This fitting joins a robot's forearm tube to the cast housing of its wrist, and must come off the housing for repair. Datum: the housing's end face; the tube lies on the positive side.

- Housing: 150 mm outside, with a 135 mm bore 18 mm deep. Eight radial M5 countersunk screws enter 9 mm inside the face, at 22.5° and every 45° on.
- Tube: 160 mm outside, beginning 23 mm from the face. Its end is bored to 152 mm, 45 mm deep, and has four radial 8 mm holes 22 mm from its end, at 45° and every 90° on. It is never taken off.
- Cables pass through the middle in a strip 20 mm wide.
- Loads: 170 N m of bending and 100 N m of torsion.
- Aluminium neighbours, outdoor use.
- 40 a year.

The two joints differ. The tube stays on for good, so it is bonded; the housing must come off, so it is screwed. A ring turned from thick 6061-T6 tube has both seats, cut true to each other.

For the housing there is a spigot of 134.94 mm that fills the 18 mm bore. Its wall of 7.5 mm takes eight M5 threads. Torsion loads each screw with 100 / (8 x 0.0675) = 185 N. Bending loads the worst one with 4 x 170 / (8 x 0.135) = 630 N along the tube. Together that is 656 N, about a tenth of what shears an M5 screw of class 8.8.

For the tube there is a stub of 151.8 mm, 44 mm long, which leaves 0.1 mm all round for adhesive. Four 8 mm holes, reamed in a jig, take pins that fix the angle.

Between them a cone widens from 150 to 160 mm, so the outside runs on without a step, but for a 2 mm groove at the housing. The inside is open to 120 mm or more, which saves weight and leaves the cables free. Bending makes about 2 MPa in the spigot.

Left dry, the joint at the housing would let rain in to the cables: the groove and the eight screw holes in the housing lead to a gap of 0.03 mm round the spigot, and the eight threads run through to the inside. So a 3 mm bead of neutral-cure silicone goes all round the spigot's root before it is pushed in, and is squeezed to 2 mm in the groove. A smear of it goes under each screw's head, and medium threadlocker on the threads. All of these still let the housing come off: the screws turn out with a hand tool and a knife in the groove cuts the bead, which is laid afresh when the housing goes back on.

The part in build123d (millimetres):

```python
"""Forearm collar. z = 0 is the middle of the groove, 1 mm outside the housing's end face; the tube lies toward +z."""

import math
from types import SimpleNamespace as Sizes
from build123d import *

CUT = Mode.SUBTRACT
PITCH = {3: 0.5, 4: 0.7, 5: 0.8, 6: 1, 8: 1.25, 10: 1.5, 12: 1.75}  # ISO metric coarse
LEAD = 0.8  # lead-in chamfer of bores and spigots
SLIP = 0.06  # play of a pilot, off the shaft
SEAM = 2  # groove between the housing and this ring; a bead of silicone round its bottom keeps rain out
SMALL = Sizes(
    name="Small", bore=36, shaft=44, in_d=54, in_pcd=45, in_m=4, in_screw=10, in_deep=6,
    torque=2.4, motor_d=100, stack=15, coil=6, gap_d=75, rotor_bore=62, rim=2.5, slots=24, poles=28, stack_z=10,
    hub_t=5, hub_d=67, can_d=120, can_z=35, plate_pcd=110, plate_m=4, plate_screw=20, bearing=(60, 78, 10),
    brake_d=96, brake_h=14, brake_pcd=87, brake_m=3, brake_screw=20, brake_bore=59, flats=58.1, tail_d=58,
    tube_bearing=(30, 55, 9), tube_d=32, stub_d=29, tube_bore=26, ring_t=5, reader_d=80, reader_pcd=73, reader_screw=12,
    board_d=120, board_t=1.6, board_hole=30, post=30, cable_post=0, lead_d=2, lead_r=46, notch=8, core_d=4, bus_d=4,
    terminal=(38, 14), lug_l=18, lug_z=8, lug_w=8, motor_plug_h=16.5, motor_pitch=3.96,
    plugs={"centre bus": (-20, -27), "branch bus": (36, 0), "motor": (-37, 37), "brake": (-17, -50), "encoder": (17, -36)})
SIZE_32 = Sizes(
    name="Wrist", input="wave generator", size=32, motor=SMALL, ratio=100, efficiency=0.65, rated=137, average=216, peak=333, speed=102, od=147, flange_t=11, pcd=132, m=5, screw=25, body=115, depth=32.5,
    out_z=25, in_z=39.5, out_d=97, out_pcd=72, out_m=5, out_screw=16, dowel=5, can_t=5, pilot=123, ring=12,
    mouth=148, spigot=135, disc=9, land=7, socket=18, pin_m=5, pin_l=16, pins=8)
WRIST = Sizes(name="Wrist", cap="Wrist", unit=SIZE_32, mate=SIZE_32, r=80, neck_r=79, neck=90, branch=98, root_r=77, end_r=75, back=94,
              fin_z=-52, fin=6, wall=5, top=92, rim=60, cap_wall=4, cap_m=4, cap_edge=6)
FORE_TUBE = 160
COLLAR, LAP, LAP_PLAY, LAP_WALL = 22, 44, 0.2, 4  # a collar's length in view, its bonded length in the tube, and the tube's wall where it is bored for it
LAP_PINS, LAP_PIN = 4, (8, 14)  # solid pins, pressed into reamed holes wet with the lap's adhesive, clock each lap and shut their holes; flush and painted over


def sin(a):
    return math.sin(math.radians(a))


def cos(a):
    return math.cos(math.radians(a))


def circle_of(d, count, start=0):
    """Points (x, y) on a pitch circle."""
    return [(d / 2 * cos(start + 360 * k / count), d / 2 * sin(start + 360 * k / count)) for k in range(count)]


def turned(profile):
    """A body of revolution about z from (diameter, z) or (diameter, z, chamfer) corners."""
    corners, points = [Vector(p[0] / 2, p[1]) for p in profile], []
    for k, (p, here) in enumerate(zip(profile, corners)):
        beside = (corners[k - 1], corners[(k + 1) % len(corners)])
        points += [here + (other - here).normalized() * p[2] for other in beside] if len(p) > 2 else [here]
    with BuildPart(mode=Mode.PRIVATE) as body:
        with BuildSketch(Plane.XZ):
            with BuildLine():
                Polyline(*points, close=True)
            make_face()
        revolve(axis=Axis.Z)
    return body.part


def facing(at, normal):
    """A place whose z looks along the normal."""
    return Plane(at, z_dir=normal).location


def holes(places, d, deep, tapped=False):
    """Holes into the piece being built, down the -z of each place. A blind tapped hole runs on at its core size under the thread."""
    profile = [(0, 0), (d, 0), (d, -deep), (0, -deep)]
    if tapped:
        core, end = round(d - PITCH[d] + 0.01, 1), -deep - 2 * PITCH[d]
        profile[3:] = [(core, -deep), (core, end), (0, end - 0.3 * core)]
    with Locations(*places):
        add(turned(profile), mode=CUT)


def round_about(d, count, z):
    """Places round a cylinder that look outward, half a step off the x axis."""
    return [facing((x, y, z), (x, y, 0)) for x, y in circle_of(d, count, 180 / count)]


def lap_pins(tube_d, z):
    return round_about(tube_d, LAP_PINS, z)


u = SIZE_32
seam_d = 2 * WRIST.end_r
tube_d = FORE_TUBE

end, lap, rim = -SEAM / 2 - u.socket, tube_d - 2 * LAP_WALL - LAP_PLAY, u.spigot - 3 * u.pin_m
middle = [(seam_d, SEAM / 2, LEAD), (seam_d, 10), (tube_d, COLLAR)] if seam_d > tube_d else [(seam_d, SEAM / 2, LEAD), (tube_d, 14), (tube_d, COLLAR)]
with BuildPart() as part:
    add(turned([(rim, end), (u.spigot - SLIP, end, LEAD), (u.spigot - SLIP, SEAM / 2), *middle, (lap, COLLAR), (lap, COLLAR + LAP, LEAD), (lap - 10, COLLAR + LAP), (lap - 10, 14), (rim, 2)]))
    holes(lap_pins(tube_d, COLLAR + LAP / 2), LAP_PIN[0], LAP_PIN[1])
    holes(round_about(u.spigot, u.pins, end + u.socket / 2), u.pin_m, 2 * u.pin_m)

result = part.part
```
